Design the body of a sealed outdoor camera housing. Its ends are closed by octagonal plates, 118 mm across flats, over rubber gaskets. Each plate has four M4 screws on a 106 mm circle, opposite the diagonal flats. Datum is the tilt axis, which crosses the body's own axis: the front gasket lies at 156.5 mm ahead and the rear one at 178.5 mm behind. Inside, camera and carrier need 50 mm of width, from 36 mm below the axis to 30 mm above; at the front end the carrier's foot, 34 mm wide, reaches 49 mm below. Every second body also holds a wiper motor, 12.4 mm across, which reaches 35 mm in from the front end; its centre lies 27 mm to one side of the body's axis and 31 mm below it.

One side flat bolts to a stub: 20 mm pilot, four M4 on a 44 mm circle. A 5 mm stop pin stands in the same flat, 44 mm behind the tilt axis, and takes 182 N. A push of 275 N at the body's axis is the worst load. Rain must not get in by the end screws. 200 a year.

The section is constant from end to end, and 200 bodies a year use 67 m of it, enough to justify an extrusion die. 6063-T6 extrudes well in thin walls. Each body is sawn to 335 mm.

The octagon matches the end plates. Its wall is 2 mm, but M4 would find fewer than three threads in that, so the side flat is thickened inward to 6 mm. The stub's screws stand 31 mm apart, and the push pulls two of them with 275 x 0.059 / 0.031 / 2 = 260 N each. The pad also holds the pilot hole and a press fit for the stop pin.

Four 11 mm screw ports run along the diagonal flats, each closed all round a 3.3 mm core and tapped M4 for 12 mm at both ends. Water that follows a screw stays in its port, because the gasket seals on the port's end. The wiper motor's centre lies 12.3 mm from that of the nearest port, which leaves only 12.3 - 5.5 - 6.2 = 0.6 mm between them.

The part in FreeCAD (millimetres):

```python
"""Camera tube. The origin is where the tilt axis crosses the tube's own axis; z runs forward, and +x, here named AHEAD, points out of the side flat that takes the stub."""

import math
import FreeCAD as App
import Part
from FreeCAD import Vector

TRUNNION_PCD = 44
TRUNNION_PILOT = 20
STOP_R = 44
STOP_D = 5
DOWEL_GRIP = 0.03
OCTAGON, HOUSING_WALL, HOUSING_PAD = 118, 2, 6
NOSE, TAIL, BEZEL_T, REAR_CAP_T = 168, -188, 10, 8
SEAL_GAP = 1.5
TUBE_FRONT, TUBE_REAR = NOSE - BEZEL_T - SEAL_GAP, TAIL + REAR_CAP_T + SEAL_GAP
PORT_R, PORT_D, PORT_THREAD = 53, 11, 12  # closed screw ports of the extrusion; the gasket seals on their ends, all round each screw
PITCH = {2.5: 0.45, 3: 0.5, 4: 0.7, 5: 0.8, 6: 1, 8: 1.25, 10: 1.5, 16: 2}
UP = Vector(0, 0, 1)
DOWN = Vector(0, 0, -1)
AHEAD = Vector(1, 0, 0)


def sin(degrees):
    return math.sin(math.radians(degrees))


def cos(degrees):
    return math.cos(math.radians(degrees))


def tan(degrees):
    return math.tan(math.radians(degrees))


def bolt_circle(diameter, count=4, start=45):
    return [(diameter / 2 * cos(start + k * 360 / count), diameter / 2 * sin(start + k * 360 / count)) for k in range(count)]


def octagon(across):
    return [(across / 2 / cos(22.5) * cos(22.5 + 45 * k), across / 2 / cos(22.5) * sin(22.5 + 45 * k)) for k in range(8)]


def octagon_bar(across):
    """An octagonal bar as long as the tube."""
    points = [Vector(x, y, TUBE_REAR) for x, y in octagon(across)]
    face = Part.Face(Part.makePolygon(points + points[:1]))
    return face.extrude(Vector(0, 0, TUBE_FRONT - TUBE_REAR))


def plain_hole(d, depth, point, way):
    """The cutter for a hole sunk from a point on a face; way points out of the material."""
    return Part.makeCylinder(d / 2, depth, point, -way)


PORTS = bolt_circle(2 * PORT_R)


def screw_port():
    """One solid screw port, lying on the x axis."""
    r = PORT_D / 2
    a = Vector(PORT_R, r, TUBE_REAR)
    b = Vector(PORT_R, -r, TUBE_REAR)
    c = Vector(PORT_R + r, -r, TUBE_REAR)
    d = Vector(PORT_R + r, r, TUBE_REAR)
    wire = Part.Wire([
        Part.Arc(a, Vector(PORT_R - r, 0, TUBE_REAR), b).toShape(),
        Part.LineSegment(b, c).toShape(),
        Part.LineSegment(c, d).toShape(),
        Part.LineSegment(d, a).toShape(),
    ])
    return Part.Face(wire).extrude(Vector(0, 0, TUBE_FRONT - TUBE_REAR))


def housing_outline():
    bar = octagon_bar(OCTAGON)
    corners = [e for e in bar.Edges if e.BoundBox.ZLength > 1]
    return bar.makeFillet(2, corners)


def camera_tube_extrusion():
    length = TUBE_FRONT - TUBE_REAR
    shell = housing_outline().cut(octagon_bar(OCTAGON - 2 * HOUSING_WALL))
    pad_width = OCTAGON * tan(22.5)
    pad = Part.makeBox(HOUSING_PAD - 1, pad_width, length, Vector(OCTAGON / 2 - HOUSING_PAD, -pad_width / 2, TUBE_REAR))  # pad for the trunnion
    port = screw_port()
    ports = [port.rotated(Vector(0, 0, 0), UP, 45 + 90 * k) for k in range(4)]
    body = shell.multiFuse([pad] + ports).removeSplitter()
    cores = [Part.makeCylinder((4 - PITCH[4]) / 2, length, Vector(x, y, TUBE_REAR)) for x, y in PORTS]
    return body.cut(cores)


tube = camera_tube_extrusion()
holes = []
for x, y in PORTS:
    for z, way in ((TUBE_FRONT, UP), (TUBE_REAR, DOWN)):
        holes.append(plain_hole(4, PORT_THREAD, Vector(x, y, z), way))  # M4
for places, d in (([(0, 0)], TRUNNION_PILOT), (bolt_circle(TRUNNION_PCD), 4), ([(0, -STOP_R)], STOP_D - DOWEL_GRIP)):  # pilot, M4, dowel
    for y, z in places:
        holes.append(plain_hole(d, HOUSING_PAD, Vector(OCTAGON / 2, y, z), AHEAD))

result = tube.cut(holes).removeSplitter()
Part.show(result)
```
